Design the piece that carries a crawler's wheel out from its axle. We need 600 a year.

Datum: the large end of the axle's cone, z outward.
- Axle: 17 mm at z 0, tapering 1:10 to its end at z 28, with an M6 thread in the end. A 5 × 20 key is centred at z 15, its top 10 mm from the axis.
- Wheel: its flat backing plate sits at z 54. The wheel is 19.6 mm thick at the hub with a 30 mm bore, and is held by four M6 × 30 bolts on a 60 mm circle. Between them, on the same circle, four screw heads 8.5 mm across stand 5 mm proud toward you.
- Rim barrel: 96 mm inside, passes over your outer end.
- Guard ring: its 76 mm spigot, 7.5 mm long, presses into your inner end. Its 86 mm collar seats at z -8.
- Seal carrier: holds the axle's seals and stands still inside the guard ring. It is 66 mm across and its face is at z -1; don't touch it.

Loads: 25 N m, and up to 170 N of weight at z 63, when the crawler rocks on two wheels. It works in sewage. It must run without play, yet come off with hand tools.

Running without play rules out a plain keyed bore, so the bore is a matching 1:10 cone, and the keyway only backs it up. The cone bore is 29 mm long, 1 mm more than the axle's, which leaves room to draw it tight. The inner face lies at z 0, 1 mm clear of the seal carrier. Each 0.1 mm on the cone's diameter shifts the piece by 1 mm, so bore and axle together may be out by 0.05 mm at most.

A cone sticks, so the piece has to pull itself off. Beyond the cone the bore opens to 24 mm, for the bolt's head between two washers. A circlip groove at z 43.5 traps the outer washer; undoing the bolt pushes against it.

It is turned from 6061-T6. The body is 86 mm across, flush with the guard ring and 5 mm clear of the rim barrel. A 29.7 mm pilot centres the wheel. The M6 threads are 15 mm deep; the bolts use about 10. Four pockets, 10 mm wide and 5.5 deep, swallow the screw heads, so the wheel seats flat.

CAD program (FreeCAD, mm):

```python
"""Extension. z runs outward along the axle from the crawler's middle; the brief's z 0 is at 79 here."""

from math import cos, hypot, radians, sin

import FreeCAD as App
import Part
from FreeCAD import Vector

PITCH = {2: 0.4, 2.5: 0.45, 3: 0.5, 4: 0.7, 5: 0.8, 6: 1, 8: 1.25}
LEAD = 0.5  # lead-in chamfer
HALF_TRACK = 142
RIM_T = 2.66
RIM_PILOT = 30
RIM_BOLT_R = 30
RIM_THREAD = 15
CLAMP_T = 7.94
BACKING_T = 6.35
RIM_SCREW_ROOM = (10, 5.5)
HUB_BORE = 24
WHEEL_WASHER_T = 4
CIRCLIP_GROOVE = (25.2, 1.3)
EXT_R = 43
EXT_SEAM = 71
GUARD_SPIGOT = 76
EXT_END, CLAMP_END = HALF_TRACK - RIM_T - BACKING_T, HALF_TRACK + RIM_T + CLAMP_T
AXLE_D = 17
SPIGOT_Z = 79
AXLE_END = 107
WHEEL_BOLT = 6
TAPER, DRAW = 1 / 10, 1  # the wheel bolt draws the extension onto a 1:10 cone, which also leads the axle into its seals
SPIGOT_D, WHEEL_KEY_D, HUB_END = AXLE_D - TAPER * (AXLE_END - SPIGOT_Z), 16, AXLE_END + DRAW
WHEEL_KEY = (5, 20)


def polar(r, count, first=0):
    return [(r * cos(radians(first + 360 * k / count)), r * sin(radians(first + 360 * k / count))) for k in range(count)]


def hole(body, places, d, depth):
    """Holes that go down from each place."""
    return body.cut([Part.makeCylinder(d / 2, depth, Vector(x, y, z - depth)) for x, y, z in places])


def tapped(body, places, d, depth):
    """Blind threads; the core hole runs three pitches further."""
    body = hole(body, places, d, depth)
    return hole(body, places, round(d - PITCH[d], 2), depth + 3 * PITCH[d])


def chamfered(points):
    """The corners of a profile; a third number breaks that corner by so much."""
    out = []
    for before, p, after in zip(points[-1:] + points[:-1], points, points[1:] + points[:1]):
        for q in (before, after) if len(p) > 2 else (None,):
            f = p[2] / hypot(q[0] - p[0], q[1] - p[1]) if q else 0
            out.append((p[0] + f * (q[0] - p[0]), p[1] + f * (q[1] - p[1])) if q else tuple(p))
    return out


def turned(profile):
    """Revolves a profile of (radius, z) about z."""
    points = [Vector(r, 0, z) for r, z in chamfered(profile)]
    face = Part.Face(Part.makePolygon(points + points[:1]))
    return face.revolve(Vector(0, 0, 0), Vector(0, 0, 1), 360)


def key_floor(d, key):
    return d / 2 - (key[0] + 1) / 2


def keyway_top(d, key):
    return key_floor(d, key) + key[0] + 0.3


def keyway(body, d, key, z0, z1):
    return body.cut(Part.makeBox(keyway_top(d, key), key[0], z1 - z0, Vector(0, -key[0] / 2, z0)))


RIM_BOLTS, RIM_SCREWS = polar(RIM_BOLT_R, 4, 45), polar(RIM_BOLT_R, 4)  # the bolts hold the wheel on its extension, the screws hold the rim together
PILOT_END, PULLER_Z = CLAMP_END - 1, HUB_END + WHEEL_WASHER_T + WHEEL_BOLT + 0.5
CIRCLIP_ZS = (PULLER_Z + WHEEL_WASHER_T, PULLER_Z + WHEEL_WASHER_T + CIRCLIP_GROOVE[1])
EXTENSION = [(AXLE_D / 2, SPIGOT_Z, LEAD), (GUARD_SPIGOT / 2, SPIGOT_Z), (GUARD_SPIGOT / 2, EXT_SEAM, LEAD), (EXT_R, EXT_SEAM, LEAD), (EXT_R, EXT_END, 1),
             (RIM_PILOT / 2 - 0.15, EXT_END), (RIM_PILOT / 2 - 0.15, PILOT_END, 1), (HUB_BORE / 2, PILOT_END, LEAD), (HUB_BORE / 2, CIRCLIP_ZS[1]),
             *[(CIRCLIP_GROOVE[0] / 2, z) for z in CIRCLIP_ZS[::-1]], (HUB_BORE / 2, CIRCLIP_ZS[0]), (HUB_BORE / 2, HUB_END), ((SPIGOT_D - TAPER * DRAW) / 2, HUB_END)]

p = turned(EXTENSION)
p = keyway(p, WHEEL_KEY_D, WHEEL_KEY, SPIGOT_Z, HUB_END)
p = tapped(p, [(x, y, EXT_END) for x, y in RIM_BOLTS], 6, RIM_THREAD)
p = hole(p, [(x, y, EXT_END) for x, y in RIM_SCREWS], *RIM_SCREW_ROOM)  # hides the rim screws' heads

result = p
Part.show(result)
```
